- Gives a small toy robot its grip on wood, tile and short carpet.
- The wheel's axis is 12 mm above the floor.
- Rim: 20 mm across and 5 mm wide, with a rib round its middle, 1 mm wide and 0.7 mm high.
- The tyre is fitted by hand and must not creep off sideways when the robot turns on the spot.
- Room: a round opening, concentric with the wheel, which narrows to 24.9 mm across at the rim's outer face.
- Load: up to 1.2 N a wheel; a friction of about 0.7 is wanted.
- Two in each robot, so 200,000 a year.

Grip and a hand fit both ask for a soft, stretchy material. TPE gives both and can be injection moulded like the toy's other plastics.

The axle's height fixes the outside at 24 mm, as moulded; stretched on the rim it grows to about 24.5 mm, so the axle rides about 0.25 mm higher. I make the bore 19.4 mm, so the tyre sits on the 20 mm rim stretched by 3 % and does not slip round. To pass the rib, 21.4 mm across, it stretches by 10 %, which a worker can do by hand.

A groove 1.2 mm wide and 0.8 mm deep takes the rib with 0.1 mm of room all round; it holds the tyre against the side force of a turn. The groove is an undercut, but the material is soft enough to strip off the mould's steel.

The wall is 2.3 mm thick, with 1.5 mm left over the groove. The tread's edges are rounded by 0.7 mm, so that they slide in a turn instead of catching.

CAD program (CadQuery, mm):

```python
"""Tyre. Drawn as moulded; it is stretched onto the rim, whose rib lies in its groove."""

import cadquery as cq

PLAY = 0.2
WHEEL_D = 24
TYRE_BORE = 19.4
WHEEL_W = 5
RIM_RIB_W = 1
RIM_RIB_H = 0.7

tyre = (
    cq.Workplane("XY")
    .circle(WHEEL_D / 2)
    .extrude(WHEEL_W)
    .edges("%CIRCLE")
    .fillet(0.7)
    .faces(">Z")
    .workplane()
    .hole(TYRE_BORE)
)

groove = (
    cq.Workplane("XY", origin=(0, 0, WHEEL_W / 2))
    .circle((TYRE_BORE + 2 * RIM_RIB_H + PLAY) / 2)
    .extrude((RIM_RIB_W + PLAY) / 2, both=True)
)

result = tyre.cut(groove)
```
